Design the work surface of a guarded pick cell. Datum: robot axis, x right, y rearward, millimetres.

- Cell outline 800 × 880, centred on (0, 40), with 60 square corner posts; panels stand 4 inside the outline.
- Support: 40 wide slotted rails along y −360, −66 and 440, and along x ±360.
- Standing on it: two 40 square uprights at (±320, −360), with M8 core threads, right above the front rail.
- Passing through: 40 square ducts at (±310, 400); a lock's cable at (−264, −301) and its release at (−200, −298), each in a hole 9 wide.
- Fixed on top with M5: lock at (−232, −316) and (−168, −316); ramp feet at x −235 and −157, y −67 and 117.
- Lift-off carriers locate on Ø4 pins at (−70, −65), (70, 95), (120, −268) and (200, −268).
- Earth lead from below, M5, at (−250, 250).

A hand leans on it with 250 N. Wiped daily. 60 a year.

The largest unsupported field is about 680 × 466 mm, between the middle and rear rails. In 8 mm 6061 it gives about 0.3 mm under 250 N. That thickness also takes M5 threads for lock and ramp, and a good hold for the carriers' pins.

The outline is laser cut at 791 × 871 mm, which leaves 0.5 mm to the panels all round. Corner notches clear the posts by 2 mm, and the duct openings clear the ducts by 1 mm a side. Holes that must agree with other pieces are drilled, tapped and reamed in a jig afterwards. The pin holes are 3.98 mm, so the Ø4 pins press in.

Eight M5 screws hold the deck to the rails, countersunk so that the surface wipes clean. The uprights' M8 screws come from below, and are countersunk there because the front rail lies flat against the underside. The plate is left bare, so the earth lead lies on metal.

CAD program (build123d, mm):

```python
"""Deck."""

from math import radians, tan
from build123d import *

CLEAR = {2.5: 2.9, 3: 3.4, 4: 4.5, 5: 5.5, 6: 6.6, 8: 9, 10: 11, 12: 13.5}
SINK = 2.24  # head of a countersunk screw, ISO 10642, in diameters
POINT = 118  # drill point
TIGHT = 0.02  # the seat of a dowel, key or fixed bearing ring is so much under size
WIDTH, FRONT_Y = 800, -400
DEPTH = 880
REAR_Y, MID_Y = FRONT_Y + DEPTH, FRONT_Y + DEPTH / 2
DECK_T = 8
DECK_GAP = 2
POST = 60
REBATE = 4
RAIL_IN = 40
RAIL = 40
UPRIGHT_X, UPRIGHT_Y = WIDTH / 2 - POST - RAIL / 2, FRONT_Y + RAIL_IN
REAR_RAIL_FACE = REAR_Y - RAIL_IN - RAIL / 2
DUCT = 40
DUCT_X = 310
GAP = 1  # on each side of a duct; half as much to each panel
UPRIGHTS = [(-UPRIGHT_X, UPRIGHT_Y), (UPRIGHT_X, UPRIGHT_Y)]
DECK_SCREWS = [(x, y) for y in (UPRIGHT_Y, REAR_Y - RAIL_IN) for x in (-150, 150)] + [(i * (WIDTH / 2 - RAIL_IN), MID_Y + y) for i in (-1, 1) for y in (-250, 250)]
GROOVE_W = 9
GROOVE_Y = -372.5
PANE_T = 5
PANE_PLAY = 0.3
PANE_BACK = GROOVE_Y - GROOVE_W / 2 + PANE_PLAY + PANE_T
DOOR_RAIL_T = 12
LOCK_X = -200
LOCK_SIZE = (50, 60, 30)
LOCK_PITCH = 64
LOCK_GAP = 2
RELEASE_Y = 18
ACTUATOR_T = 12
LOCK_Y = PANE_BACK + DOOR_RAIL_T + ACTUATOR_T + LOCK_GAP + LOCK_SIZE[1] / 2
LOCK_LEAD, LOCK_RELEASE = (LOCK_X - LOCK_PITCH, LOCK_Y + 15), (LOCK_X, LOCK_Y + RELEASE_Y)
LOCK_SCREWS = [(LOCK_X + i * LOCK_PITCH / 2, LOCK_Y) for i in (-1, 1)]
RAMP_X = -196
STAND_PITCH = 78
STAND_LEGS = (-50, 100)
STAND_SCREWS = [(RAMP_X + i * STAND_PITCH / 2, y) for i in (-1, 1) for y in (STAND_LEGS[0] - 17, STAND_LEGS[1] + 17)]
RACK_Y = 15
RACK_W = 152
GRIP_W = 12
GRIP_PITCH = 160
GRIP_X = (RACK_W - GRIP_W) / 2
CARRIER_PIN = 4
BIN_AT = (160, -268)
BIN_PINS = 80
CARRIER_PINS = [(i * GRIP_X, RACK_Y + i * GRIP_PITCH / 2) for i in (-1, 1)] + [(BIN_AT[0] + i * BIN_PINS / 2, BIN_AT[1]) for i in (-1, 1)]
DECK_EARTH = (-250, 250)


class Bore(BasePartObject):
    """A hole down from each location: flat or with the drill's point, and its mouth sunk at 90 degrees to a diameter."""

    def __init__(self, d, depth, point=False, mouth=0, below=()):
        top = [(mouth / 2, 0), (d / 2, (d - mouth) / 2)] if mouth else [(d / 2, 0)]
        wall = [*top, (d / 2, -depth), *below]
        tip = wall[-1][1] - point * wall[-1][0] / tan(radians(POINT / 2))
        outline = Wire.make_polygon([(r, 0, z) for r, z in [(0, 0), *wall, (0, tip)]])
        super().__init__(Solid.revolve(Face(outline), 360, Axis.Z), mode=Mode.SUBTRACT)


class Sunk(Bore):
    """The hole for a countersunk screw."""

    def __init__(self, size, depth):
        super().__init__(CLEAR[size], depth, mouth=SINK * size)


def facing(origin, outward):
    return Location(Plane(origin, z_dir=outward))


def at_height(points, z):
    return [(x, y, z) for x, y in points]


def point(place, *at):
    return [round(c, 4) for c in (place * Pos(*at)).position]


with BuildPart() as deck:
    with BuildSketch() as outline:
        with Locations((0, MID_Y)):
            Rectangle(WIDTH - 2 * REBATE - GAP, DEPTH - 2 * REBATE - GAP)
            with GridLocations(WIDTH, DEPTH, 2, 2):
                RectangleRounded(2 * (POST + DECK_GAP), 2 * (POST + DECK_GAP), DECK_GAP, mode=Mode.SUBTRACT)
        with Locations(*[(i * DUCT_X, REAR_RAIL_FACE - DUCT / 2) for i in (-1, 1)]):
            RectangleRounded(DUCT + 2 * GAP, DUCT + 2 * GAP, 1, mode=Mode.SUBTRACT)
        with Locations(LOCK_LEAD, LOCK_RELEASE):  # the door lock's cable and its manual release
            Circle(CLEAR[8] / 2, mode=Mode.SUBTRACT)
    extrude(amount=DECK_T)
    with Locations(*at_height(DECK_SCREWS, DECK_T)):
        Sunk(5, DECK_T)
    with Locations(*[facing((x, y, 0), (0, 0, -1)) for x, y in UPRIGHTS]):
        Sunk(8, DECK_T)
    for d, points in ((5, STAND_SCREWS + LOCK_SCREWS + [DECK_EARTH]), (CARRIER_PIN - TIGHT, CARRIER_PINS)):
        with Locations(*at_height(points, DECK_T)):
            Bore(d, DECK_T)

result = deck.part
```
